- Carries two M18 proximity sensors that tell an oyster raft's controller where a cage has stopped.
- Datum: the cage's middle, at the height of its chain.
- Sensors at 56 and 92 above, facing the chain. Their nuts are 24 across flats.
- The plate stands on the edge of an 8 thick aluminium frame plate, 153 below the datum and in its plane. Behind it is an 80 wide post that ends 24 below the datum.
- A socket must reach two M8 bolts behind the plate, 24 above the datum and 22 to each side.
- The sensors' cables need a clip with an M8 bolt beside them.
- Someone may knock the top with 200 N.
- Spray; the frame is welded and painted.
- Five a year.

It continues an 8 mm plate, so it is 8 mm 5052 too, laser-cut and welded in line. The width is 88: the post's 80 and a 4 mm ledge on each side for the weld.

One slot, 66 x 22, serves both cage bolts. Its upper edge is at 35, and the lower sensor's nut begins at 42, so nut and socket don't meet. The sensors sit in 18.5 mm holes. The plate ends 112 above the chain, with 15 mm corners.

The slot leaves 22 mm of width, the weakest section. A 200 N knock at the top, 88 above it, gives 17.6 N m and 75 MPa, well below the sheet's yield. The cable clip's 9 mm hole lies 30 to one side at chain height, where the full width is still there.

The part in CadQuery (millimetres):

```python
"""Sensor plate. Stands on the frame plate's edge. A socket reaches the parked cage's bolts through its slot.

x runs along the chain, y points up, and z = 0 is the face toward the chain. The brief's datum lies at x = CAGE_Y, y = RUN_Z.
"""

import math
import cadquery as cq

CLEAR_8 = 9
PLATE_T = 8
TOP_Z = 353
PLATE_SADDLE = 266
SENSOR_RISES = (56, 92)
SENSOR_D = 18
SENSOR_PLATE_W, SENSOR_PLATE_RISE, SOCKET_ROOM, SENSOR_CLIP_ASIDE = 88, 112, 22, 30
PITCH = 50.8
TOP_TEETH = 8
TOP_R = PITCH / 2 / math.sin(math.pi / TOP_TEETH)
CAGE_Y = 90  # where the top cage stands on its run
CARRIER_BOLT_X = 22
CARRIER_BOLT_Y = 24

RUN_Z = TOP_Z + TOP_R  # the chains' top run
SENSORS = [(CAGE_Y, RUN_Z + rise) for rise in SENSOR_RISES]
SENSOR_CLIP = (CAGE_Y + SENSOR_CLIP_ASIDE, RUN_Z)

plate = (
    cq.Workplane("XY")
    .box(SENSOR_PLATE_W, RUN_Z + SENSOR_PLATE_RISE - PLATE_SADDLE, PLATE_T, centered=(True, False, False))
    .translate((CAGE_Y, PLATE_SADDLE, 0))
    .edges("|Z and >Y")
    .fillet(15)
    .faces(">Z")
    .workplane(origin=(0, 0, 0))
    .pushPoints(SENSORS)
    .hole(SENSOR_D + 0.5)
    .pushPoints([SENSOR_CLIP])
    .hole(CLEAR_8)
    .pushPoints([(CAGE_Y, RUN_Z + CARRIER_BOLT_Y)])
    .slot2D(2 * CARRIER_BOLT_X + SOCKET_ROOM, SOCKET_ROOM)
    .cutThruAll()
)

result = plate
```
